A crank disc on the earthing drive of a 10 kV switch works the rod and helps to enforce the order of switching.

Datum: its 20 mm spindle. Angles run from upright toward the doorway, earth on. Lifting the earth turns it back 95°.

- Rod pin: 8 mm, radius 65, at 78°.
- Fixed stop pin: 8 mm, radius 28, at 120°; it ends the swing both ways. It reaches 5.5 mm into the disc, and its last 1.5 mm is tapered.
- Sprung pin: 6 mm, radius 42, at 300°; it may drop in at the two ends only.
- Main switch's disc: same plane, radius 70, axis 120 mm below. It may turn only with the earth off. While the main switch is open, a hollow of radius 71 in that disc faces this one and lets it turn; closed, its full rim bars the way.
- Lock bolt: 12 mm, 60 mm below; it enters with the earth on.
- Fuse door's bolt: 65 to 38 mm inward of the axis; its foot falls from 65 to 43 mm above it, only with the earth on.
- Padlock hole: 10 mm, radius 58, at 125°, earth on.
- Handle: 250 N at 275 mm.
- 200 a year.

Every task is a matter of outline, so one laser-cut disc of 6.35 mm S235 does them all, welded to its spindle and zinced.

- **Rim, radius 70:** overlaps the main disc by 20 mm, so neither can turn past the other's full rim.
- **Hollow, radius 71, at 275°:** faces the main disc only after the 95° swing, with the earth off. The main disc then turns in it with 1 mm of air.
- **Notch, 13 mm wide, at the bottom:** takes the lock bolt with the earth on.
- **Step, 40 mm above the axis and beyond 35 mm inward:** lets the door's bolt fall, with 3 mm of air below and beside it. Earth off, full rim lies there instead.
- **Two 6.3 mm holes, 95° apart:** the metal between them is unbroken, so the sprung pin cannot catch halfway.
- **Curved slot, 8.4 mm wide:** its ends meet the stop pin. A full push gives 250 × 275 / 28 = 2.46 kN. The pin bears at full width on 4 mm of the disc's thickness, so that is 2460 / (8 × 4) = 77 MPa, a third of the steel's yield of 235 MPa.

The rod's eye stands out past the rim on a 13 mm radius.

The part in CadQuery (millimetres):

```python
"""Earth sector. With the earth on, a step in its rim lies under the door bolt."""

from math import cos, degrees, dist, radians, sin
import cadquery as cq


def polar(r, angle, centre=(0, 0)):
    """The point at r from centre; the angle counts from the second axis toward the first."""
    return centre[0] + r * sin(radians(angle)), centre[1] + r * cos(radians(angle))


THICK = 6.35
INTERLOCK_HOLE = 13
HV_SHAFT_D = 20
HV_CRANK = 65
HV_EYE = 8.2
SCREEN_X = 835
EARTH_DRIVE = (925, 952)
EARTH_SWING = 95
MAIN_DRIVE = (925, 832)
EARTH_CRANK_ANGLE = 78
SECTOR_R, LIMIT_R, LIMIT_ANGLE = 70, 28, 120
EARTH_INDEX = (42, 300)
INDEX_HOLE = 6.3
PADLOCK_D, PADLOCK_R, PADLOCK_ANGLE = 10, 58, 125
DRIVE_DROP = EARTH_DRIVE[1] - MAIN_DRIVE[1]
DOOR_BOLT_X = (SCREEN_X + 25, SCREEN_X + 71)
DOOR_BOLT_TOE = (27, 55)
DOOR_BOLT_FOOT = EARTH_DRIVE[1] + 65
DOOR_BOLT_DROP = 22
DOOR_BOLT_AIR = 3


def arc_slot(r, start, end, width):
    """A round-ended slot along an arc about the origin, as a closed wire on the XZ plane."""
    inner, outer, middle = r - width / 2, r + width / 2, (start + end) / 2
    return (
        cq.Workplane("XZ")
        .moveTo(*polar(outer, start))
        .threePointArc(polar(outer, middle), polar(outer, end))
        .threePointArc(polar(width / 2, end + 90, polar(r, end)), polar(inner, end))
        .threePointArc(polar(inner, middle), polar(inner, start))
        .threePointArc(polar(width / 2, start - 90, polar(r, start)), polar(outer, start))
        .close()
    )


def sector(swing, bite, keep, index, throw, crank):
    """A crank disc whose hollow lets the other drive's disc turn at one end of its swing only.
    At the other end its rim lies before the key interlock, with a notch for the bolt. The sprung pin rides on unbroken metal
    from one end hole to the other. A padlock through disc and drive plate keeps the disconnector open, or the earth on."""
    slack = degrees(0.2 / LIMIT_R)
    limit = arc_slot(LIMIT_R, LIMIT_ANGLE + slack, LIMIT_ANGLE + swing - slack, 8.4).extrude(-THICK)
    return (
        cq.Workplane("XZ")
        .circle(SECTOR_R)
        .extrude(-THICK)
        .moveTo(*polar(throw, crank))
        .circle(13)
        .extrude(-THICK)
        .moveTo(*polar(throw, crank))
        .circle(HV_EYE / 2)
        .cutThruAll()
        .moveTo(*polar(dist(EARTH_DRIVE, MAIN_DRIVE), bite))
        .circle(SECTOR_R + 1)
        .cutThruAll()
        .moveTo(0, 0)
        .circle(HV_SHAFT_D / 2)
        .cutThruAll()
        .moveTo(*polar(SECTOR_R, keep))
        .slot2D(2 * SECTOR_R - DRIVE_DROP + INTERLOCK_HOLE, INTERLOCK_HOLE, 90 - keep)
        .cutThruAll()
        .pushPoints([polar(*index), polar(index[0], index[1] + swing)])
        .circle(INDEX_HOLE / 2)
        .cutThruAll()
        .moveTo(*polar(PADLOCK_R, PADLOCK_ANGLE))
        .circle(PADLOCK_D / 2)
        .cutThruAll()
        .cut(limit)
    )


floor = DOOR_BOLT_FOOT - DOOR_BOLT_DROP - DOOR_BOLT_AIR - EARTH_DRIVE[1]
step_x = DOOR_BOLT_X[0] + DOOR_BOLT_TOE[0] + DOOR_BOLT_AIR - EARTH_DRIVE[0]
step = (
    cq.Workplane("XY")
    .box(step_x + SECTOR_R, THICK, SECTOR_R - floor, centered=False)
    .translate((-SECTOR_R, 0, floor))
)

result = sector(EARTH_SWING, 180 + EARTH_SWING, 180, EARTH_INDEX, HV_CRANK, EARTH_CRANK_ANGLE).cut(step)
```
